- Job: front end of a small belly-landing camera aircraft. It shields the camera, takes the ground first and lets in cooling air.
- Datum: y aft from the foremost point, z up from the belly, x from the centre line.
- Pod behind: joint face at y = 55, outline 58 mm wide, z 0.4 to 40.7. Its bulkhead has clearance holes for M2 screws at x ±21.5, z 12.5 and 28.5, driven from behind.
- Camera: lens 10.6 mm across on x = 0, z = 14, its front at y = 1; body 19 mm square, y 12 to 21.
- Battery and its tray reach forward through the joint to the camera: 33.2 mm wide, z 5 to 31. Wires pass beside them at z 17 to 24.
- Aerial: 4.2 mm stem, upright at x = 15, y = 55, from z = 38; half its seat is in the pod.
- Load: 64 N rearward on the tip.
- Weight is welcome here, as the aircraft tends to be tail-heavy.
- 5 to 35 °C, grass. 50 a year.

The nose has to be tough, and its weight does no harm, so I print it in solid PLA with a 1.5 mm wall. PLA itself is brittle, so the toughness has to come from the thick wall; a hard knock can still crack it, and the nose is then changed. It stands on its joint face. The inside closes on the lens as a 45° cone, which needs no support.

The lens hole is 11.4 mm, 0.4 mm clear all round. That leaves a ring 0.9 to 1.4 mm wide at the very front, some 41 mm², so 64 N gives about 1.6 MPa.

A 2 mm bulkhead closes the joint face, with an opening 35.6 mm wide for tray and battery and wider shoulders for the wires. Four 7 mm bosses taper into the wall and take M2 heat-set inserts, because threads cut in PLA would wear with each nose change.

Air enters by a flush triangular inlet in each flank, with a mouth 9.5 mm high. A streamlined fairing carries the front half of the aerial's 4.4 mm bore.

CAD program (CadQuery, mm):

```python
"""Nose cone."""

import math
import cadquery as cq

NOSE_WALL = 1.5
INSERT_D = 3
INSERT_L = 3
NOSE_Y = 55
JOINT_Y = 156
POD_ROWS = [(0, 6.6, 20.6, 7.4, 2.6, 14), (2, 10, 23, 5.4, 4.2, 14), (6, 13.8, 26, 3.8, 6.5, 14.3), (12, 17.2, 28.8, 2.5, 9, 14.8),
            (30, 23.6, 34.8, 1.1, 13.5, 17), (NOSE_Y, 29, 40.7, 0.4, 17.5, 19.5), (68, 31, 43, 0.2, 19, 20.5),
            (100, 33.8, 46.5, 0, 21, 22), (130, 34.8, 47.8, 0, 22, 23), (JOINT_Y, 34, 47.5, 0, 22, 24)]
BELLY_FLAT = 0.68  # of the half width
LENS_Z, LENS_HOLE = 14, 11.4
INLET = (13, 29, 12, 10)  # flush inlets: y of the point, y of the mouth, height of the middle, width of the triangle 1 mm aft of the mouth
INLET_RAMP = (18, 20)  # x of their floor at the point and at the mouth
AERIAL_X, AERIAL_D, AERIAL_TOP, AERIAL_RAKE = 15, 4.4, 45, 8  # the top of the aerial's fairing rises with the back
AERIAL_FAIRING = (9, 7.2)  # length ahead, width
BULKHEAD, BULKHEAD_WAY = 2, (17.8, 35.5)  # its opening: half width and top
NOSE_SCREWS = [(s * 21.5, z) for s in (1, -1) for z in (12.5, 28.5)]
TRAY_Z = 5


def between(rows, at):
    """The row at that value of the first column, on curves through the rows that never overshoot them."""
    steps = [b[0] - a[0] for a, b in zip(rows, rows[1:])]
    rates = [[(v - u) / h for u, v in zip(a, b)] for a, b, h in zip(rows, rows[1:], steps)]
    slopes = [rates[0], *([2 * p * q / (p + q) if p * q > 0 else 0 for p, q in zip(a, b)] for a, b in zip(rates, rates[1:])), rates[-1]]
    k = min(max(sum(r[0] <= at for r in rows) - 1, 0), len(steps) - 1)
    t, h = (at - rows[k][0]) / steps[k], steps[k]
    return [(1 + 2 * t) * (1 - t) ** 2 * a + t * (1 - t) ** 2 * h * p + t * t * (3 - 2 * t) * b + t * t * (t - 1) * h * q
            for a, b, p, q in zip(rows[k], rows[k + 1], slopes[k], slopes[k + 1])]


def spread(a, b, count, bias=1):
    """Stations from a to b; a bias over 1 crowds them toward a."""
    return [a + (b - a) * (k / (count - 1)) ** bias for k in range(count)]


def inset(points, wall):
    """A chain of points, moved by wall to the right of its way."""
    ways = [(cq.Vector(*b) - cq.Vector(*a)).normalized() for a, b in zip(points, points[1:])]
    moved = []
    for point, a, b in zip(points, [ways[0], *ways], [*ways, ways[-1]]):
        shift = (a + b) * (wall / (1 + a.dot(b)))
        moved.append((point[0] + shift.y, point[1] - shift.x))
    return moved


def fair_curve(points):
    """A smooth curve that follows a chain of points from its first to its last."""
    p = [cq.Vector(*point) for point in points]
    # the points are the poles of a uniform cubic B-spline; these are its knots
    knots = [
        p[0],
        p[1] * (1 / 4) + p[2] * (7 / 12) + p[3] * (1 / 6),
        *((a + b * 4 + c) * (1 / 6) for a, b, c in zip(p[2:], p[3:], p[4:-2])),
        p[-4] * (1 / 6) + p[-3] * (7 / 12) + p[-2] * (1 / 4),
        p[-1],
    ]
    return cq.Edge.makeSpline(
        knots,
        tangents=[(p[1] - p[0]) * 3, (p[-1] - p[-2]) * 3],
        parameters=[float(k) for k in range(len(knots))],
        scale=False,
    )


def prism(plane, outline, start, end):
    """An outline on a plane, drawn out from start to end along its normal."""
    return cq.Workplane(plane).workplane(offset=start).polyline(outline).close().extrude(end - start)


def shoulder(w, crown, top, foot):
    """Half of a back or belly, from beside the centre line to short of its foot."""
    run, drop = w - crown, top - foot
    return [(0.6 * crown, top), (crown, top), (crown + 0.33 * run, top - 0.09 * drop), (crown + 0.8 * run, top - 0.42 * drop), (crown + 0.97 * run, top - 0.75 * drop)]


def full_width(half):
    return [(-x, z) for x, z in half[::-1]] + half


def belly_flat(w):
    """The belly is boxy along the bay and rounds off toward the nose."""
    return w * min(BELLY_FLAT, 0.1 + w / 30, 0.3 + w / 55)


def pod_section(y, wall=0.0):
    _, w, top, belly, crown, mid = between(POD_ROWS, y)
    wall *= math.hypot(1, 0.8 * (between(POD_ROWS, y + 0.1)[1] - w) / 0.1)
    back = full_width(shoulder(w, crown, top, mid) + [(w, mid + 0.8), (w, mid)])
    under = full_width(shoulder(w, belly_flat(w), belly, mid) + [(w, mid - 0.8), (w, mid)])[::-1]
    return cq.Wire.assembleEdges([fair_curve([(x, y, z) for x, z in inset(chain, wall)]) for chain in (back, under)])


def nose_loft(y0, y1, wall=0.0):
    return cq.Workplane(obj=cq.Solid.makeLoft([pod_section(y, wall) for y in spread(y0, y1, 14, 1.7)]))


def grown_boss(root, foot, length, d):
    """A boss that is d across from foot on, and tapers from there into a wall at root."""
    aft = cq.Vector(0, 1, 0)
    end = cq.Vector(*foot) + aft * length
    circles = [cq.Wire.makeCircle(r, cq.Vector(at), aft) for at, r in ((root, 0.3), (foot, d / 2), (end, d / 2))]
    return cq.Workplane(obj=cq.Solid.makeLoft(circles, True))


def bulkhead_opening():
    """The way for the battery, the wires and the cooling air through the nose joint."""
    side, top = BULKHEAD_WAY
    return (
        cq.Workplane("XZ", origin=(0, NOSE_Y, 0))
        .polyline(full_width([(side, top), (side, 24), (25.5, 24), (25.5, 16.8), (side, 16.8), (side, TRAY_Z - 1)]))
        .close()
        .extrude(4, both=True)
        .edges("|Y")
        .edges("not <Z")
        .fillet(1.5)
    )


def aerial_fairing():
    """The part of the aerial's fairing ahead of the nose joint."""
    ahead, width = AERIAL_FAIRING
    half = width / 2
    fairing = (
        cq.Workplane("XY", origin=(AERIAL_X, NOSE_Y, 34))
        .spline(
            [(-half, 0), (0, -ahead), (half, 0)],
            tangents=[(0, -1.5 * ahead), (1.2 * half, 0), (0, 1.5 * ahead)],
            parameters=[0.0, 1.0, 2.0],
            scale=False,
        )
        .close()
        .extrude(20)
    )
    front = NOSE_Y - ahead - 1
    front_top = AERIAL_TOP - (ahead + 1) * math.tan(math.radians(AERIAL_RAKE))
    return fairing.intersect(prism("YZ", [(front, 30), (NOSE_Y + 1, 30), (NOSE_Y + 1, AERIAL_TOP + math.tan(math.radians(AERIAL_RAKE))), (front, front_top)], 0, 30))


def aerial_sleeve():
    return cq.Workplane("XY", origin=(AERIAL_X, NOSE_Y, BULKHEAD_WAY[1])).circle((AERIAL_D + 1.8) / 2).extrude(12)


def aerial_bore():
    return cq.Workplane("XY", origin=(AERIAL_X, NOSE_Y, 30)).circle(AERIAL_D / 2).extrude(20)


def inlet(wall=0.0):
    """A flush inlet: a triangle whose floor sinks toward its mouth."""
    point, mouth, z, width = INLET
    floor = [(INLET_RAMP[0] - wall, point), (INLET_RAMP[1] - wall, mouth), (30, mouth), (30, point)]
    if wall:  # the casing behind it grows out of the skin on a slant
        floor[1:2] = [(INLET_RAMP[1] - wall - 0.4, mouth - 3), (INLET_RAMP[1] + 2, mouth)]
    sides = [(point, z - 0.5 - wall), (mouth + 1, z - width / 2 - wall), (mouth + 1, z + width / 2 + wall), (point, z + 0.5 + wall)]
    return prism("XY", floor, 0, 30).intersect(prism("YZ", sides, 10, 35))


def make_nose():
    _, mouth, z, width = INLET
    throat = prism("YZ", [(mouth, z - 0.45 * width), (mouth, z + 0.45 * width), (mouth - 3, z + 0.37 * width), (mouth - 6, z), (mouth - 3, z - 0.37 * width)], 10, 25)

    # the room closes on the lens as a cone
    cone = cq.Solid.makeCone(LENS_HOLE / 2 - 1, LENS_HOLE / 2 + 19, 20, cq.Vector(0, 1.5, LENS_Z), cq.Vector(0, 1, 0))
    lens_wall = cq.Workplane("XY", origin=(-30, 0, -5)).box(60, 20, 45, centered=False).cut(cq.Workplane(obj=cone))
    room = nose_loft(2, NOSE_Y - BULKHEAD, NOSE_WALL).cut(lens_wall)
    for x, height in NOSE_SCREWS:
        room = room.cut(grown_boss((1.15 * x, NOSE_Y - 18, 18 + 1.2 * (height - 18)), (x, NOSE_Y - 6, height), 6, 7))
    room = room.cut(inlet(NOSE_WALL).mirror("YZ", union=True)).cut(aerial_sleeve())

    lens_hole = cq.Workplane("XZ", origin=(0, 0, LENS_Z)).circle(LENS_HOLE / 2).extrude(-8)
    insert_holes = cq.Workplane("XZ", origin=(0, NOSE_Y, 0)).pushPoints(NOSE_SCREWS).circle(INSERT_D / 2).extrude(INSERT_L + 1.5)
    return (
        nose_loft(0, NOSE_Y)
        .union(aerial_fairing())
        .cut(room)
        .cut(inlet().mirror("YZ", union=True))
        .cut(throat.mirror("YZ", union=True))
        .cut(bulkhead_opening())
        .cut(aerial_bore())
        .cut(lens_hole)
        .cut(insert_holes)
    )


result = make_nose()
```
